This is the fixed body of an 80 mm pneumatic slide. Its table runs between z = 0 and 24 and leaves room there only round the two stops. Datum: x back from its front face, y from the centre plane, z from the table's load face.

- Two 25 mm pistons at y = ±23, z = 43. Covers with 26.9 mm spigots, 29.6 mm flanges and 30 mm circlips close both ends, 162 mm apart.
- Guide rail on z = 25: M5 screws at x = 17, 49, 89, 129; 4 mm dowels at 39, 139.
- Machine at z = 60: M8 at x = 29, 69, 109, 12 mm centring sleeves.
- Stop cup, 16.03 mm shank, seated at x = 15.5, y = −41.5, z = 13.5.
- M16 × 1 stop at y = 41.5, z = 13.5, locked at x = 120.
- Two G1/8 ports at the rear; two 4 mm round switches along one side.
- 10 bar; 2,750 N forward on the cup, and as much rearward on the M16 stop.
- 1,500 a year.

Nearly everything here runs lengthwise, so I extrude it in 6063-T6. The profile has both bores, a 5 mm air channel, two switch slots and a rib along each side. Sawing, milling, honing and hard anodising finish it.

Each rib is cut away except for one lug. The front lug is 13 mm long and 21 mm wide. With 2,750 N acting 11.5 mm from its root, it sees about 54 MPa there, and 2 mm fillets ease the corner.

The rear corner port feeds the front chambers through the channel and a 5.8 mm cross drilling. The middle port feeds the rear chambers through another. Pressed balls close the open ends.

Each bore opens to 27 mm for the first 22 mm. That entry centres the cover's spigot and keeps the drilling's edges away from the piston seal, which then closes on a 30° ramp. Base and rail seat lie 4.5 and 5.5 mm from the bores.

The part in FreeCAD (millimetres):

```python
"""Housing."""

from math import radians, tan

import FreeCAD as App
import Part
from FreeCAD import Vector

LENGTH, WIDTH, HEIGHT = 162, 104, 60
SIDE = WIDTH / 2
DECK_Z = 25  # the housing's face toward the table
EDGE = 0.5  # chamfer of long edges
LEAD = 0.3  # lead-in of seats
SEAL_LEAD, SEAL_RAMP = 0.6, 0.6 / tan(radians(30))  # 30 degree lead-in that a seal passes
TAP_DRILL = {3: 2.5, 4: 3.3, 5: 4.2, 6: 5, 8: 6.8}
RUN_OUT = 3  # drilled beyond a blind thread or reamed hole
MOUNT_X = [29 + 40 * k for k in range(3)]
MOUNT_SEAT_D, MOUNT_SEAT_LONG, MOUNT_SEAT_DEEP = 12, 14, 2.6
ACCESS_D, ACCESS_DEEP = 11, 17  # for ISO 4762 M6 screws from the table's side
TROUGH_Z, TROUGH_MOUTH, TROUGH_KNEE, TROUGH_KNEE_DEEP, TROUGH_DEEP = 44, 22, 16, 5, 6
SLOT_PITCH, SLOT_MOUTH, SLOT_D, SLOT_DEEP = 9, 3.2, 4.4, 9.6
BORE, BORE_Y, BORE_Z = 25, 23, 43
BORES = [(-BORE_Y, BORE_Z), (BORE_Y, BORE_Z)]
ENTRY_D, ENTRY_DEEP = 27, 22  # centres a cover and keeps the cross drilling's edges off the piston seal
BORE_LEAD, BORE_RAMP = 0.9, 0.9 / tan(radians(30))  # from the entry into the honed bore
SEAT_D, SEAT_DEEP = 30, 7.5
CLIP_GROOVE_D = 31.4
CLIP_GROOVE_W = 1.3
CLIP_DEEP = 3.5
EXTEND_PORT, RETRACT_PORT = (0, 39.5), (44.5, 50.5)
PORT_D = 9.728
PORT_DRILL = 8.8
PORT_DEEP = 8
CHANNEL_D = 5
CROSS_D, CROSS_DEEP = 5.8, 68.5
CROSSINGS = [(18, RETRACT_PORT[1]), (144, EXTEND_PORT[1])]  # (x, z) of the cross drillings
PLUG_SEAT_D = 5.93
PLUG_SEAT_DEEP = 4.5
DOWEL_IN = 6
DOWEL_DRILL = 3.8
DOWEL_TIGHT = 3.98
CENTRE_SCREW_X, CENTRE_DOWEL_X = [17, 49, 89, 129], [39, 139]
CENTRE_THREAD = 12
STOP_Y, STOP_Z = 41.5, 13.5
STOP_D = 16
CUP_SEAT_D = 16
LUG_W, LUG_Z, LUG_R = 21, 3.5, 2
LUG_BEVEL = 1.5  # the front lug's inner edge clears the rounded corner of the table's recess round it
FRONT_LUG = (2.5, 15.5)  # on the housing, near side: holds a cup
REAR_LUG = (102.5, 120)  # on the housing, far side: holds the retraction stop
X, Y, Z = Vector(1, 0, 0), Vector(0, 1, 0), Vector(0, 0, 1)


def hole(point, way, d, depth, lead=0.0):
    """A hole that runs that way from a point on a face, with a lead-in chamfer."""
    tool = Part.makeCylinder(d / 2, depth, point, way)
    if lead:
        tool = tool.fuse(Part.makeCone(d / 2 + lead, d / 2, lead, point, way))
    return tool


def drilled(point, way, d, depth):
    """A blind hole that ends in the point of a 140 degree drill."""
    tip = Part.makeCone(d / 2, 0, d / 2 / tan(radians(70)), point + way * depth, way)
    return hole(point, way, d, depth).fuse(tip)


def tapped(point, way, size, depth):
    """A blind metric thread."""
    return drilled(point, way, TAP_DRILL[size], depth + RUN_OUT).fuse(hole(point, way, size, depth))


def outline(points):
    """A closed outline on a plane."""
    return Part.Face(Part.makePolygon(points + points[:1]))


def slot(x, z, length, width):
    """A slot along x with round ends."""
    r, reach = width / 2, (length - width) / 2
    a, b = Vector(x - reach, -r, z), Vector(x + reach, -r, z)
    c, d = Vector(x + reach, r, z), Vector(x - reach, r, z)
    edges = [
        Part.LineSegment(a, b),
        Part.Arc(b, Vector(x + reach + r, 0, z), c),
        Part.LineSegment(c, d),
        Part.Arc(d, Vector(x - reach - r, 0, z), a),
    ]
    return Part.Face(Part.Wire([edge.toShape() for edge in edges]))


def housing_section():
    """The extruded section in (y, z)."""
    inner = SIDE - LUG_W
    half = [(inner, DECK_Z), (inner, LUG_Z), (SIDE - EDGE, LUG_Z), (SIDE, LUG_Z + EDGE),
            (SIDE, HEIGHT - EDGE), (SIDE - EDGE, HEIGHT)]
    section = outline([Vector(0, y, z) for y, z in half] + [Vector(0, -y, z) for y, z in half[::-1]])
    half = [(0, TROUGH_MOUTH), (TROUGH_KNEE_DEEP, TROUGH_KNEE), (TROUGH_DEEP, SLOT_PITCH + SLOT_MOUTH),
            (SLOT_DEEP, SLOT_PITCH + SLOT_MOUTH), (SLOT_DEEP, SLOT_PITCH - SLOT_MOUTH),
            (TROUGH_DEEP, SLOT_PITCH - SLOT_MOUTH)]
    trough = [(deep, -wide) for deep, wide in half] + half[::-1]
    section = section.cut(outline([Vector(0, deep - SIDE, TROUGH_Z + wide / 2) for deep, wide in trough]))
    circles = [(SLOT_DEEP - SIDE, TROUGH_Z + side * SLOT_PITCH / 2, SLOT_D) for side in (-1, 1)]
    circles.append((*RETRACT_PORT, CHANNEL_D))
    circles += [(y, z, BORE) for y, z in BORES]
    for y, z, d in circles:
        section = section.cut(Part.Face(Part.Wire(Part.makeCircle(d / 2, Vector(0, y, z), X))))
    return section.Faces[0]


housing = housing_section().extrude(X * LENGTH)

# Each rib is cut away but for one lug
for y, (start, end) in ((-SIDE, FRONT_LUG), (SIDE - LUG_W, REAR_LUG)):
    for x in (start - LENGTH, end):
        rib = Part.makeBox(LENGTH, LUG_W, DECK_Z, Vector(x, y, 0))
        corners = [e for e in rib.Edges if abs(e.Vertexes[0].Y - e.Vertexes[1].Y) > LUG_W / 2]
        housing = housing.cut(rib.makeFillet(LUG_R, corners))
housing = housing.removeSplitter()
bevel_x, bevel_y, bevel = FRONT_LUG[0] - LUG_R, LUG_W - SIDE, LUG_BEVEL + LUG_R
corner = outline([Vector(bevel_x, bevel_y, 0), Vector(bevel_x, bevel_y - bevel, 0), Vector(bevel_x + bevel, bevel_y, 0)])
housing = housing.cut(corner.extrude(Z * DECK_Z))
housing = housing.cut(hole(Vector(FRONT_LUG[1], -STOP_Y, STOP_Z), -X, CUP_SEAT_D, FRONT_LUG[1] - FRONT_LUG[0]))
housing = housing.cut(hole(Vector(REAR_LUG[1], STOP_Y, STOP_Z), -X, STOP_D, REAR_LUG[1] - REAR_LUG[0]))

# Seats, entries and circlip grooves for glands and caps
for x, way in ((0, X), (LENGTH, -X)):
    for y, z in BORES:
        face = Vector(x, y, z)
        housing = housing.cut(hole(face, way, SEAT_D, SEAT_DEEP, LEAD))
        housing = housing.cut(hole(face, way, ENTRY_D, ENTRY_DEEP))
        housing = housing.cut(hole(face + way * (CLIP_DEEP - CLIP_GROOVE_W), way, CLIP_GROOVE_D, CLIP_GROOVE_W))
        for deep, d, lead, ramp in ((SEAT_DEEP, ENTRY_D, SEAL_LEAD, SEAL_RAMP), (ENTRY_DEEP, BORE, BORE_LEAD, BORE_RAMP)):
            housing = housing.cut(Part.makeCone(d / 2 + lead, d / 2 - lead, 2 * ramp, face + way * deep, way))

# Ports, cross drillings and the seats of their plugs
for port in (EXTEND_PORT, RETRACT_PORT):
    housing = housing.cut(hole(Vector(LENGTH, *port), -X, PORT_DRILL, PORT_DEEP + RUN_OUT))
    housing = housing.cut(hole(Vector(LENGTH, *port), -X, PORT_D, PORT_DEEP))
housing = housing.cut(hole(Vector(LENGTH, *EXTEND_PORT), -X, CHANNEL_D, LENGTH - CROSSINGS[1][0]))
for x, z in CROSSINGS:
    housing = housing.cut(hole(Vector(x, SIDE, z), -Y, CROSS_D, CROSS_DEEP))
    housing = housing.cut(hole(Vector(x, SIDE, z), -Y, PLUG_SEAT_D, PLUG_SEAT_DEEP, LEAD))
housing = housing.cut(hole(Vector(0, *RETRACT_PORT), X, CROSS_D, PLUG_SEAT_DEEP + RUN_OUT))
housing = housing.cut(hole(Vector(0, *RETRACT_PORT), X, PLUG_SEAT_D, PLUG_SEAT_DEEP, LEAD))

# Mounting holes
for x in MOUNT_X:
    housing = housing.cut(hole(Vector(x, 0, HEIGHT), -Z, 8, HEIGHT - DECK_Z))
housing = housing.cut(hole(Vector(MOUNT_X[0], 0, HEIGHT), -Z, MOUNT_SEAT_D, MOUNT_SEAT_DEEP))
for x in MOUNT_X[1:]:
    housing = housing.cut(slot(x, HEIGHT, MOUNT_SEAT_LONG, MOUNT_SEAT_D).extrude(-Z * MOUNT_SEAT_DEEP))
housing = housing.removeSplitter()
rims = [e for e in housing.Edges if abs(e.CenterOfMass.z - HEIGHT) < 0.001 and e.Length < SIDE]
housing = housing.makeChamfer(LEAD, rims)
for x in MOUNT_X:
    housing = housing.cut(hole(Vector(x, 0, DECK_Z), Z, ACCESS_D, ACCESS_DEEP))

# Centre rail's screws and dowels
for x in CENTRE_SCREW_X:
    housing = housing.cut(tapped(Vector(x, 0, DECK_Z), Z, 5, CENTRE_THREAD))
for x in CENTRE_DOWEL_X:
    housing = housing.cut(drilled(Vector(x, 0, DECK_Z), Z, DOWEL_DRILL, DOWEL_IN + 1))
    housing = housing.cut(hole(Vector(x, 0, DECK_Z), Z, DOWEL_TIGHT, DOWEL_IN, LEAD))

result = housing.removeSplitter()
Part.show(result)
```
